Three controls sit in a low upright wall on the end ledge of a robot's base, and gloved fingers find no room below them. Design a sunken tray in the ledge.

Heights count from the ledge's surface. The controls are at +23, one in the middle and one 44 to either side, up to 28 across. The tray starts at the plane of their wall, where a separate plate closes it. It runs 54.5 outward to the inside of the end wall, which will be cut to the tray's outline so that a hand can enter from the end. The ledge's sheet has an opening 232 wide for it. Below, the space is free down to -40.

Tray, ledge and end wall are welded together, ground and painted as one. Hands are the only load. 100 a year.

The lowest edge of a control is 23 - 14 = 9 above the ledge. Sinking the floor by 20 gives a gloved finger 29 in all and stays well inside the free 40.

The tray is a shallow channel of 1.5 mm DC01, laser-cut and bent twice. Its floor is 176 wide, past the outer controls on both sides. The flanks rise 20 over 27, so a hand slides in and swarf is easily wiped out. Upright flanks would make a pocket with corners to clean.

Across the top it measures 230 inside and just under 232 over the metal. It fits the ledge's opening with a seam narrow enough to weld and grind. Both ends are square cuts, 54.5 apart, for the closing plate and the end wall. A pressed dish would save those seams but needs a tool that 100 pieces a year do not pay for.

The part in CadQuery (millimetres):

```python
"""Dip tray, where it sits in the robot: z = 0 is the ground and the ledge's surface is at z = 251. x points outward from the robot's middle; the controls' wall, here called the neck, has its face at x = 484."""

import math

import cadquery as cq

skin = 1.5  # covers and doors
length = 1080
ledge_z = 251
neck_x = 484
dip_top, dip_foot, dip_z = 230, 176, 231  # finger room under the neck's buttons


def dip_outline():
    return [(-dip_top / 2, ledge_z), (-dip_foot / 2, dip_z), (dip_foot / 2, dip_z), (dip_top / 2, ledge_z)]


# The sheet's underside, one skin outside the dip's outline
bend = math.atan2(ledge_z - dip_z, (dip_top - dip_foot) / 2)
under_top = dip_top / 2 + skin * math.sin(bend)
under_top_z = ledge_z - skin * math.cos(bend)
under_foot = dip_foot / 2 + skin * math.tan(bend / 2)
underside = [
    (under_top, under_top_z),
    (under_foot, dip_z - skin),
    (-under_foot, dip_z - skin),
    (-under_top, under_top_z),
]

tray = (
    cq.Workplane("YZ", origin=(neck_x, 0, 0))
    .polyline(dip_outline() + underside)
    .close()
    .extrude(length / 2 - skin - neck_x)
)

# Bends: inside radius on the upper face, one skin more on the underside
tray = tray.edges("|X").edges(">>Z[1]").fillet(skin)
tray = tray.edges("|X").edges("<Z").fillet(2 * skin)

result = tray
```
